The welded base of a band saw needs a floor that joins its four walls and carries an oil tank of 9 L and a coolant tank of 30 L, among chips and cutting fluid; 150 are needed a year. From the mitre axis, x to the right and y to the rear, the walls' inner faces stand at x = −865 and 465 and y = −470 and 415 mm; two 5 mm bulkheads above the floor have their left faces at x = −560 and 110, two foot beams below it have 6 mm cheeks with left faces at x = −630.5, −541.5, 135.5 and 224.5, and all have tabs 60 mm wide and 4 mm high, centred at y = −330 and 270. Weld nuts with 10.4 mm collars hold the oil tank at x = −483 and −31, y = −370 and −70, and cooling air for its pump motor must enter left of the beams.

Bulkheads and beams have to stand in the right place before they are welded, so the floor itself locates them. It is one laser-cut plate of S235, 5 mm thick and 1,330 x 885 mm, which fills the space between the walls.

Twelve slots take the tabs. Each slot is 0.2 mm longer and wider than its tab, so the pieces drop in and hold their line during welding. The 4 mm tabs end 1 mm inside the plate and leave its far face flat.

Four 10.5 mm holes centre the collars of the oil tank's weld nuts.

The air inlet is a round-ended slot of 100 x 600 mm, which gives 100 x 500 + π x 50² = 57,900 mm². Its right edge lies at x = −710, so 79 mm of plate remain between it and the first beam's cheek.

CAD program (FreeCAD, mm):

```python
"""Base floor."""

import FreeCAD as App
import Part
from FreeCAD import Vector

BASE_L = -870
BASE_R = 470
BASE_FRONT = -475
BASE_REAR = 420
WALL = 5
INNER_FRONT, INNER_REAR = BASE_FRONT + WALL, BASE_REAR - WALL
BULKHEADS = (-560, 110)
AIR_INLET, AIR_INLET_W, AIR_INLET_L = (-760, (BASE_FRONT + BASE_REAR) / 2), 100, 600  # in the floor, clear of the foot beam
TAB_W = 60
TAB_PLAY = 0.2
TAB_YS = (-330, 270)
FOOT_XS = (-583, 183)
FOOT_W = 95
FOOT_T = 6
CHEEK_XS = [x + u for x in FOOT_XS for u in (-FOOT_W / 2, FOOT_W / 2 - FOOT_T)]
PANEL = (-257, 276)
OIL_TANK = (PANEL[0], -220)
OIL_W = 420
SKID_YS = (-150, 150)
SKID_BOLTS = [(x * (OIL_W / 2 + 16), 0) for x in (-1, 1)]
OIL_FEET = [(x, y) for y in SKID_YS for x, _ in SKID_BOLTS]
WELD_NUT_HOLE = 10.5


def about(centre, places):
    return [(centre[0] + x, centre[1] + y) for x, y in places]


def block(x0, x1, y0, y1, z0, z1):
    return Part.makeBox(x1 - x0, y1 - y0, z1 - z0, Vector(x0, y0, z0))


def slot(w, l, at, z0, z1):
    """A slot of width w and overall length l along y, from z0 to z1."""
    x, y = at
    r = w / 2
    h = l / 2 - r
    a, b = Vector(x + r, y - h, z0), Vector(x + r, y + h, z0)
    c, d = Vector(x - r, y + h, z0), Vector(x - r, y - h, z0)
    wire = Part.Wire([
        Part.LineSegment(a, b).toShape(),
        Part.Arc(b, Vector(x, y + h + r, z0), c).toShape(),
        Part.LineSegment(c, d).toShape(),
        Part.Arc(d, Vector(x, y - h - r, z0), a).toShape(),
    ])
    return Part.Face(wire).extrude(Vector(0, 0, z1 - z0))


def holes(d, places):
    """Through holes along z."""
    return [Part.makeCylinder(d / 2, WALL + 2, Vector(x, y, -1)) for x, y in places]


floor = block(BASE_L + WALL, BASE_R - WALL, INNER_FRONT, INNER_REAR, 0, WALL)
cuts = [slot(AIR_INLET_W, AIR_INLET_L, AIR_INLET, -1, WALL + 1)]
for x, t in [*((x, WALL) for x in BULKHEADS), *((x, FOOT_T) for x in CHEEK_XS)]:
    for y in TAB_YS:
        cuts.append(block(x - TAB_PLAY / 2, x + t + TAB_PLAY / 2,
                          y - (TAB_W + TAB_PLAY) / 2, y + (TAB_W + TAB_PLAY) / 2, -1, WALL + 1))
cuts += holes(WELD_NUT_HOLE, about(OIL_TANK, OIL_FEET))

result = floor.cut(cuts)
Part.show(result)
```
